This block joins a turning pinion to a gripper bracket and distributes air and signals. We build 200 a year. Z = 0 is the pinion's end face, Z outward.

- Pinion: 37 mm collar, four air holes at (±4.24, ±4.24), 3 mm dowels at (±13, 0), M5 threads at (0, ±13.5). A fixed body lies at Z −3.5.
- Bracket: seats at Z 20.5 in a notch 66.4 mm wide in X; air at (±29, ±4.24); 3 mm dowels at (29, 14) and (−29, −14). Its M5 screws pass through into the pinion.
- Board: 45 × 45 × 1.6 mm, its corners cut by 2.5 mm, with 10.4 mm openings round the M5 screws, M2.5 screws at (12.5, 10.5) and (−12.5, −10.5), and 11 mm free above.
- Six M8×0.5 panel sockets, three on each Y side.
- Six cores on the axis, in a 7.4 × 4 mm rubber bush for a 7 mm hole. Their 5.4 mm liner stands 2.5 mm out of the pinion's face, up to the bush.

It carries 5 N m, 800 N of pull and 8 bar, in coolant mist.

Screw force has to cross the board's room, so two 9 mm posts stand in it and carry the M5 screws straight from bracket to pinion. The 800 N pull is then 400 N a screw, and the dowels take the torque.

The block is 66 × 56 mm. Its room is 47 mm square and 14 mm deep, open toward the bracket, which closes it on O-rings round the room and on each post. The Y walls are 4.5 mm thick, nine turns for an M8×0.5 socket. The X walls are 9.5 mm thick and hold the rising air holes.

Air runs from the pinion along four galleries under the floor, drilled from the ends and plugged, with 1.75 mm of metal above them.

A 41 mm hub fits over the collar and stops 0.3 mm short of the fixed body. Aluminium 6061-T6 is milled from front and back, with sockets and galleries in a jig.

The model, in CadQuery:

```python
"""Distributor housing. Here Z = 0 lies 25.5 mm behind the pinion's end face, so the brief's Z = 0 is PINION_FACE."""

import math
import cadquery as cq

THIN_GROOVE_W = 1.5
THIN_GROOVE_DEPTH = 0.75
PINION_FACE = 25.5
COLLAR_D = 37
CABLE_BORE = 5.5
CHANNEL_R = 6
CHANNEL = CHANNEL_R / math.sqrt(2)
QUADRANTS = ((1, 1), (-1, 1), (-1, -1), (1, -1))
RIDGE_SCREW_Y, PINION_DOWEL_X = 13.5, 13
BUSH_D = 7
BUSH_L = 4
BLOCK_X, BLOCK_Y, BLOCK_BACK, BLOCK_TOP, HUB_D, HUB_Z, PILOT_SEAT_D = 33, 28, 23.5, 46, 41, 22.3, COLLAR_D + 0.04
ROOM, ROOM_FLOOR, ROOM_R, BOSS_R, BOARD_PAD, BOARD_PAD_R = 23.5, 32, 4, 4.5, 1, 3
ROOM_SEAL, BOSS_SEAL_D = 1.5, 7.7  # from the room's wall to the middle of its ring
BLOCK_GALLERY_Z, BLOCK_AIR_X = 29, 29
BLOCK_DOWELS, BOARD_SCREWS = ((29, 14), (-29, -14)), ((12.5, 10.5), (-12.5, -10.5))
SOCKET_XS, SOCKET_Z = (-19, 0, 19), 40  # on both sides; the middle socket carries two signals
BOARD_Z = ROOM_FLOOR + BOARD_PAD
X, Y, Z = cq.Vector(1, 0, 0), cq.Vector(0, 1, 0), cq.Vector(0, 0, 1)
SIDES = (1, -1)
PITCHES = {2: 0.4, 2.5: 0.45, 3: 0.5, 4: 0.7, 5: 0.8, 6: 1}
POINT = 0.5 / math.tan(math.radians(59))  # a drill's point, in diameters


class Cut:
    """What one tool leaves: a drill, flat (counterbore), seat, ream, tap, sink (90 degree countersink) or lead (a bore's chamfer)."""

    def __init__(self, kind, at, way, d, depth):
        self.kind, self.at, self.way, self.d, self.depth = kind, at, way, d, depth


def drilled(at, way, d, depth):
    return [Cut("drill", at, way, d, depth)]


def counterbore(at, way, d, depth):
    return [Cut("flat", at, way, d, depth)]


def countersink(at, way, d):
    return [Cut("sink", at, way, d, d / 2)]


def lead_in(at, way, d, depth=1):
    return [Cut("lead", at, way, d, depth)]


def tapped(at, way, d, depth, core_depth, pitch=None):
    pitch = pitch or PITCHES[d]
    return drilled(at, way, round(d - pitch, 2), core_depth) + [Cut("tap", at, way, d, depth)]


def reamed(at, way, d, depth):
    """An H7 hole with a lead-in; the drill runs on past the reamer."""
    return drilled(at, way, round(d - 0.2, 1), depth + 0.6) + [Cut("ream", at, way, d, depth)] + countersink(at, way, d + 0.6)


def seal_seat(at, way, d=5.2):
    """For an O-ring of 1 mm cord round a hole; 3 x 1 round an air hole."""
    return counterbore(at, way, d, THIN_GROOVE_DEPTH)


def bore_out(body, cuts):
    for cut in cuts:
        r, plane = cut.d / 2, cq.Plane(origin=cut.at, normal=cut.way)
        tip = cut.depth + POINT * cut.d * (cut.kind == "drill")
        rim = {"sink": [(r + 0.2, -0.2)], "lead": [(r + 0.04, -0.04), (r - cut.depth, cut.depth)]}.get(cut.kind, [(r, 0), (r, cut.depth)])
        outline = cq.Workplane("XZ").polyline([(0, rim[0][1]), *rim, (0, tip)]).close()
        tool = outline.revolve(360, (0, 0, 0), (0, 1, 0)).val()
        body = body.cut(cq.Workplane(obj=tool.moved(plane.location)))
    return body


def distributor_holes():
    cuts = drilled((0, 0, PINION_FACE), Z, CABLE_BORE, ROOM_FLOOR - PINION_FACE + 0.5) + lead_in((0, 0, HUB_Z), Z, COLLAR_D + 0.6)
    cuts += counterbore((0, 0, ROOM_FLOOR), -Z, BUSH_D, BUSH_L) + lead_in((0, 0, ROOM_FLOOR), -Z, BUSH_D + 0.8)
    for a, b in QUADRANTS:  # air: in from the pinion, out along the floor, up the end wall
        inlet, outlet = (a * CHANNEL, b * CHANNEL, PINION_FACE), (a * BLOCK_AIR_X, b * CHANNEL, BLOCK_TOP)
        cuts += drilled(inlet, Z, 2.5, BLOCK_GALLERY_Z - PINION_FACE) + seal_seat(inlet, Z)
        cuts += tapped((a * BLOCK_X, b * CHANNEL, BLOCK_GALLERY_Z), X * -a, 3, 3.9, BLOCK_X - CHANNEL + 0.3)
        cuts += drilled(outlet, -Z, 2.5, BLOCK_TOP - BLOCK_GALLERY_Z + 0.2) + seal_seat(outlet, -Z)
    for side, dowel, screw in zip(SIDES, BLOCK_DOWELS, BOARD_SCREWS):
        ridge_screw = (0, side * RIDGE_SCREW_Y, BLOCK_TOP)
        cuts += drilled(ridge_screw, -Z, 5.5, BLOCK_TOP - PINION_FACE + 0.5) + seal_seat(ridge_screw, -Z, BOSS_SEAL_D)
        cuts += reamed((side * PINION_DOWEL_X, 0, PINION_FACE), Z, 3, 3.3) + reamed((*dowel, BLOCK_TOP), -Z, 3, 4)
        cuts += tapped((*screw, BOARD_Z), -Z, 2.5, 4.2, 5.4)
        for x in SOCKET_XS:  # M8 sockets
            cuts += tapped((x, side * BLOCK_Y, SOCKET_Z), Y * -side, 8, 6, 7, 0.5)
    return cuts


def bosses():
    return [(0, side * RIDGE_SCREW_Y) for side in SIDES]


def level(z):
    return cq.Workplane("XY", origin=(0, 0, z))


def round_room(z, height, more=0.0):
    """The board's room from z up, so much larger all round."""
    width = 2 * (ROOM + more)
    return level(z).rect(width, width).extrude(height).edges("|Z").fillet(ROOM_R + more)


housing = level(BLOCK_BACK).rect(2 * BLOCK_X, 2 * BLOCK_Y).extrude(BLOCK_TOP - BLOCK_BACK)

# the hub is piloted by the pinion and seats on its face, clear of the fixed body
housing = housing.union(level(HUB_Z).circle(HUB_D / 2).extrude(BLOCK_BACK - HUB_Z))
housing = housing.cut(level(HUB_Z).circle(PILOT_SEAT_D / 2).extrude(PINION_FACE - HUB_Z))

room_height = BLOCK_TOP - ROOM_FLOOR
ridge = level(ROOM_FLOOR).pushPoints(bosses()).circle(BOSS_R).extrude(room_height)
housing = housing.cut(round_room(ROOM_FLOOR, room_height).cut(ridge))

groove_z = BLOCK_TOP - THIN_GROOVE_DEPTH
track = round_room(groove_z, THIN_GROOVE_DEPTH, ROOM_SEAL + THIN_GROOVE_W / 2).cut(
    round_room(groove_z, THIN_GROOVE_DEPTH, ROOM_SEAL - THIN_GROOVE_W / 2)
)
housing = housing.cut(track)

housing = housing.union(level(ROOM_FLOOR).pushPoints(BOARD_SCREWS).circle(BOARD_PAD_R).extrude(BOARD_PAD))

result = bore_out(housing, distributor_holes())
```
